Background: on a spraying drone, a combined satellite antenna and compass sits on top of a thin carbon rod. The part wanted here joins the two.

Requirements, with heights from the antenna's flat underside:
- Antenna: 52 mm across, 17 mm high, 45 g, bonded on. Its 3.5 mm lead leaves the underside 21 mm from the centre and must stay free.
- Rod: 7.9 mm outside, upright on the centre line, its top 3 mm below the antenna. It is bonded in too, after the antenna's arrow has been lined up in a jig.
- A 20 N sideways knock on the antenna's top edge.
- Light, since it rides on a slim mast; not magnetic; proof against spray and sun.
- 2,000 a year.

The lead sets the width. It occupies everything beyond 19.25 mm from the centre on its side, so the flange stops at 18 mm. That still gives about 1,000 mm² for the bond. A 20 N knock 17 mm above it makes 0.34 N m and stresses the adhesive by less than 0.1 MPa.

Below the flange the shape runs down in two cones to a neck 12 mm across. The flange is 2 mm thick at its rim and deepens towards the middle, where the load comes in, so the whole piece weighs only about 10 g.

The neck's socket is 8 mm across and 12 mm deep, with a 2 mm wall. Being plain and round, it lets the jig turn the antenna to its heading before the epoxy sets. Its blind end leaves 3 mm under the antenna and stops the rod.

All of it is round, so it is turned from 6061-T6 bar, faced on the other end and anodised black. No tooling is needed for 2,000 a year.

The part in build123d (millimetres):

```python
"""Antenna seat. The antenna stands on z = 0."""

from build123d import *

MAST_ROD_D = 8
MAST_ROD_Z = (50, 139)
ANTENNA_Z = 142
ADD = Mode.ADD


def polygon(points, plane=Plane.XY, corner=0):
    area = sum(a[0] * b[1] - a[1] * b[0] for a, b in zip(points, points[1:] + points[:1]))
    with BuildSketch(plane) as sketch:
        Polygon(*(points if area > 0 else points[::-1]), align=None)
        if corner:
            fillet(sketch.vertices(), corner)
    return sketch.sketch


def turned(profile, mode=ADD):
    """Revolves (radius, z) points about z."""
    revolve(polygon(profile, Plane.XZ), Axis.Z, mode=mode)


SEAT_PROFILE = [(17.6, 0), (18, -0.4), (18, -2), (9, -3.5), (6, -7), (6, -14.6), (5.6, -15)]

deep = MAST_ROD_Z[1] - ANTENNA_Z
with BuildPart() as seat:
    turned([(0, 0), *SEAT_PROFILE, (MAST_ROD_D / 2, SEAT_PROFILE[-1][1]), (MAST_ROD_D / 2, deep), (0, deep)])

result = seat.part
```
